Please design the keeper that stops a connecting rod from sliding off its crank pin. The rod drives a robot's knee and swings on the pin, back and forth at every step, and through 130 degrees when the knee bends fully.

The pin is hardened and tempered steel, 16 mm in diameter, and its free end may be tapped. The rod's eye is aluminium, 30 mm across and 15 mm thick, with a bush of 18 mm outside diameter. The pin's end stands 0.4 mm beyond 15 mm of eye, and that float must stay. The rod's 15 kN acts across the pin; along it there is only a light side push. Nothing else comes near the end of the pin. We need 80 a year, and they must come off for service.

A flat disc on the pin's end does the job. It clamps against the steel, not the rod, so the 0.4 mm of float stays whatever the screw torque.

At 24 mm it reaches 3 mm past the bush all round and stops both bush and eye. The push along the pin is light, so 3 mm of 7075-T6 is enough, turned from bar and drilled. Left bare, it would gall: the eye that rubs on it is aluminium too. So I have it hard anodised, 0.025 mm thick, all over. That raises the clamped face and the rubbing face alike, so the float stays.

The eye rubs to and fro on the cap and could work a single central screw loose. I use six M2.5 screws on a 10.5 mm circle instead, which can't turn together. That circle leaves 1.5 mm of steel between the threads and the pin's outside. The rims are chamfered.

The model, in build123d:

```python
"""Knee pin cap, of 7075-T6, hard anodised 0.025 thick all over: an aluminium eye rubs on it."""

import math
from collections import namedtuple
from build123d import *

LEAD = 0.5  # lead-in chamfer of bores and spigots
EDGE = 0.3  # broken edge of turned steps
Thread = namedtuple("Thread", "pitch head clear sink key")
METRIC = {
    2: Thread(0.4, 3.8, 2.2, 4.3, 1.5), 2.5: Thread(0.45, 4.5, 2.9, 5.2, 2), 3: Thread(0.5, 5.5, 3.4, 6.2, 2.5), 4: Thread(0.7, 7, 4.5, 7.6, 3),
    5: Thread(0.8, 8.5, 5.5, 9.5, 4), 6: Thread(1, 10, 6.6, 11, 5), 8: Thread(1.25, 13, 9, 14, 6),
}
Pin = namedtuple("Pin", "d held head high long seat screw washer circle", defaults=[(1, 0)])
KNEE_PIN = Pin(16, 19, 19, 2.5, 15, 18, (2.5, 8), (0, 24, 3), (6, 10.5))  # 15 kN: the peak of 330 N m at either end of the range
UP = (Align.CENTER, Align.CENTER, Align.MIN)
CUT = Mode.SUBTRACT


def polar(radius, angle):
    return radius * math.cos(math.radians(angle)), radius * math.sin(math.radians(angle))


def polygon(*corners):
    """A polygon through (x, y) or (x, y, fillet radius)."""
    with BuildSketch() as sketch:
        Polygon(*[c[:2] for c in corners], align=None)
        for x, y, r in (c for c in corners if len(c) == 3):
            fillet(sketch.vertices().sort_by_distance((x, y, 0))[0], r)
    return sketch.sketch


def chamfered(profile):
    """A lathe profile of (diameter, z) or (diameter, z, chamfer), as points (radius, z)."""
    points = [Vector(p[0] / 2, p[1]) for p in profile]
    out = []
    for before, here, after, given in zip(points[-1:] + points, points, points[1:] + points[:1], profile):
        out += [here + (other - here).normalized() * given[2] for other in (before, after)] if len(given) == 3 else [here]
    return [(p.X, p.Y) for p in out]


def turn(profile, at=Location(), mode=Mode.ADD):
    """Revolves a lathe profile about the z of a place."""
    with BuildPart(mode=Mode.PRIVATE) as body:
        revolve(Plane.XZ * polygon(*chamfered(profile)), Axis.Z)
    add(at * body.part, mode=mode)


def holes(places, d, z0, z1):
    with Locations([at * Pos(0, 0, min(z0, z1)) for at in places]):
        Cylinder(d / 2, abs(z1 - z0), align=UP, mode=CUT)


def circle_of(count, pcd, z=0, start=None):
    """Places on a bolt circle; none lies on +x unless start says so."""
    return [Pos(*polar(pcd / 2, (180 / count if start is None else start) + 360 * k / count), z) for k in range(count)]


def pin_cap_profile():
    _, outer, thick = KNEE_PIN.washer
    return [(0, 0), (outer, 0, EDGE), (outer, thick, LEAD), (0, thick)]


with BuildPart() as cap:
    turn(pin_cap_profile())
    holes(circle_of(*KNEE_PIN.circle), METRIC[KNEE_PIN.screw[0]].clear, 0, KNEE_PIN.washer[2])

result = cap.part
```
